- Front end of a 3/4 in bore air cylinder; also mounts the cylinder in a fixed wall.
- Datum: the shoulder that meets the wall, forward positive.
- Wall: seat 23.8 mm across and 5.5 mm deep, with a flat 10.35 mm below the axis; then a 16 mm hole, 12 mm long. A 5/8-18 nut, 4.8 mm thick, goes in front. Over the port the wall is cut away for the fitting: a round relief 25.4 mm across, which reaches forward to −0.5 mm and down to 10.5 mm above the axis.
- Tube: 19.05 mm bore, end at −18 mm, rolled inward 0.5 mm. Sealed by a 17 × 1 mm O-ring.
- Rod: 6.32 mm, in a bronze sleeve 1/4 × 7/16 × 1/2 in, made 0.045 mm oversize outside for its press fit, with a U-cup 1/4 × 3/8 × 3/32 in.
- Inside the tube, a bonded urethane washer 15.9 × 2.4 mm.
- Air fitting: 1/8 NPT, straight up at −8.7 mm. It must never touch the rod.
- Air at 8.3 bar pulls back with 236 N; a misplaced stop can push forward with 1.1 kN.
- 1,200 a year.

Nearly every neighbour is round and on one axis, so the head is turned from 6061-T6 bar. The flat is milled, and the port is bored and threaded crosswise on the lathe.

The 22.2 mm body pushes on the wall with its shoulder, so a forward blow never reaches the nut. The nose is 18 mm long: 12 mm of wall, 4.8 mm of nut and 1.2 mm over. The flat lies 10.2 mm from the axis, opposite the port, and stops the head turning while the nut is tightened.

The port's floor is 7.8 mm deep. It breaks into a 7.4 mm passage round the rod yet stays 0.15 mm short of the rod, so it stops any fitting in time. The gap round the rod gives 11.6 mm² for air.

The sleeve is pressed in from the front and shuts the seal into its gland. A 15 degree cone leads the seal's lip in. The spigot carries the rolling groove, the O-ring groove and a recess for the washer.

CAD program (FreeCAD, mm):

```python
"""Cylinder head. Origin: the shoulder that seats in the web; z runs along the nose, the port points to -y."""

import math
import FreeCAD as App
import Part
from FreeCAD import Vector

INCH = 25.4
BORE = 3 / 4 * INCH
EDGE = 0.3  # broken edges
LEAD = 0.5  # lead-in chamfers
UNF_NOSE_D = 5 / 8 * INCH  # 5/8-18 UNF
NPT_TAPER = 1 / 16
NPT_PITCH_D, NPT_HEIGHT = 0.3736 * INCH, 0.026 * INCH  # E1; the standard allows a height of 0.025 to 0.0296 in
NPT_MAJOR, NPT_MINOR = NPT_PITCH_D + NPT_HEIGHT, NPT_PITCH_D - NPT_HEIGHT
PORT_THREAD_L = 7
FRONT_PORT_DEPTH = 7.8
ROLL_DEPTH, ROLL_FLAT, ROLL_L = 0.5, 1.5, 2.5
SEAL_LEAD, SEAL_LEAD_ANGLE = 0.3, 15  # a side: the cone begins clear of the rod seal's lips
SEAL_LEAD_L = SEAL_LEAD / math.tan(math.radians(SEAL_LEAD_ANGLE))
SPIGOT_D, SPIGOT_L = BORE - 0.04, 7
ORING_GROOVE_D, ORING_GROOVE_W, ORING_AT = 17.45, 1.5, 4  # squeezes the cord by 20%
RECESS_D, RECESS_DEPTH = 16, 1.2  # seat of the piston bumper
HEAD_D, HEAD_L = 7 / 8 * INCH, 18
HEAD_FLAT_AT, HEAD_FLAT_L = 10.2, 6  # from the axis, opposite the port
NOSE_L = 18
PORT_BACK = 8.7  # from the shoulder to the front port
PASSAGE_D = 7.4  # round the rod
SLEEVE_D = 7 / 16 * INCH
SLEEVE_L = INCH / 2
ROD_SEAL_D = 3 / 8 * INCH
GLAND_L = 2.8


def turned(*corners):
    """The solid of a turned outline through (diameter, z) corners, revolved about Z."""
    points = [Vector(d / 2, 0, z) for d, z in corners]
    section = Part.Face(Part.makePolygon(points + points[:1]))
    return section.revolve(Vector(0, 0, 0), Vector(0, 0, 1), 360)


def spigot_outline(z, way):
    """Corners of a cylinder end's spigot, from its flange at z to the recess in its face."""
    rolled = BORE - 2 * ROLL_DEPTH
    steps = [(rolled, 0), (rolled, ROLL_FLAT), (SPIGOT_D, ROLL_L), (SPIGOT_D, ORING_AT), (ORING_GROOVE_D, ORING_AT),
             (ORING_GROOVE_D, ORING_AT + ORING_GROOVE_W), (SPIGOT_D, ORING_AT + ORING_GROOVE_W),
             (SPIGOT_D, SPIGOT_L - LEAD), (SPIGOT_D - 2 * LEAD, SPIGOT_L), (RECESS_D + 2 * EDGE, SPIGOT_L),
             (RECESS_D, SPIGOT_L - EDGE), (RECESS_D, SPIGOT_L - RECESS_DEPTH), (0, SPIGOT_L - RECESS_DEPTH)]
    return [(d, z + way * along) for d, along in steps]


def tapered(d, depth):
    """What a diameter of the pipe thread, d at the mouth, has come to at that depth."""
    return d - NPT_TAPER * depth


def npt_port(depth):
    """A 1/8 NPT port from its mouth at z = 0 upward: the thread at its major diameter, then the plain run-out."""
    return turned((0, 0), (NPT_MAJOR, 0), (tapered(NPT_MAJOR, PORT_THREAD_L), PORT_THREAD_L),
                  (tapered(NPT_MINOR, PORT_THREAD_L), PORT_THREAD_L), (tapered(NPT_MINOR, depth), depth), (0, depth))


head = turned((0, NOSE_L), (UNF_NOSE_D - 4 * LEAD, NOSE_L), (UNF_NOSE_D, NOSE_L - 2 * LEAD), (UNF_NOSE_D, 0),
              (HEAD_D - 2 * EDGE, 0), (HEAD_D, -EDGE), (HEAD_D, -HEAD_L + EDGE), (HEAD_D - 2 * EDGE, -HEAD_L),
              *spigot_outline(-HEAD_L, -1))

# Bronze sleeve, rod seal, and the air passage round the rod
sleeve_end = NOSE_L - SLEEVE_L
gland_end = sleeve_end - GLAND_L
spigot_end = -HEAD_L - SPIGOT_L
bore = turned((0, NOSE_L), (SLEEVE_D + 2 * EDGE, NOSE_L), (SLEEVE_D, NOSE_L - EDGE), (SLEEVE_D, sleeve_end),
              (ROD_SEAL_D + 2 * SEAL_LEAD, sleeve_end), (ROD_SEAL_D, sleeve_end - SEAL_LEAD_L),
              (ROD_SEAL_D, gland_end), (PASSAGE_D, gland_end), (PASSAGE_D, spigot_end), (0, spigot_end))
head = head.cut(bore)

# Flat that clocks the head in the web, with its lead-in
corners = [(HEAD_FLAT_AT - EDGE, 0), (HEAD_FLAT_AT, -EDGE), (HEAD_FLAT_AT, -HEAD_FLAT_L),
           (HEAD_D, -HEAD_FLAT_L), (HEAD_D, 0)]
points = [Vector(-HEAD_D / 2, y, z) for y, z in corners]
flat = Part.Face(Part.makePolygon(points + points[:1])).extrude(Vector(HEAD_D, 0, 0))
head = head.cut(flat)

# Front port, 1/8 NPT; its floor opens into the passage, and stops any fitting short of the rod
port = npt_port(FRONT_PORT_DEPTH)
port.Placement = App.Placement(Vector(0, -HEAD_D / 2, -PORT_BACK), App.Rotation(Vector(1, 0, 0), -90))
head = head.cut(port)

result = head
Part.show(result)
```
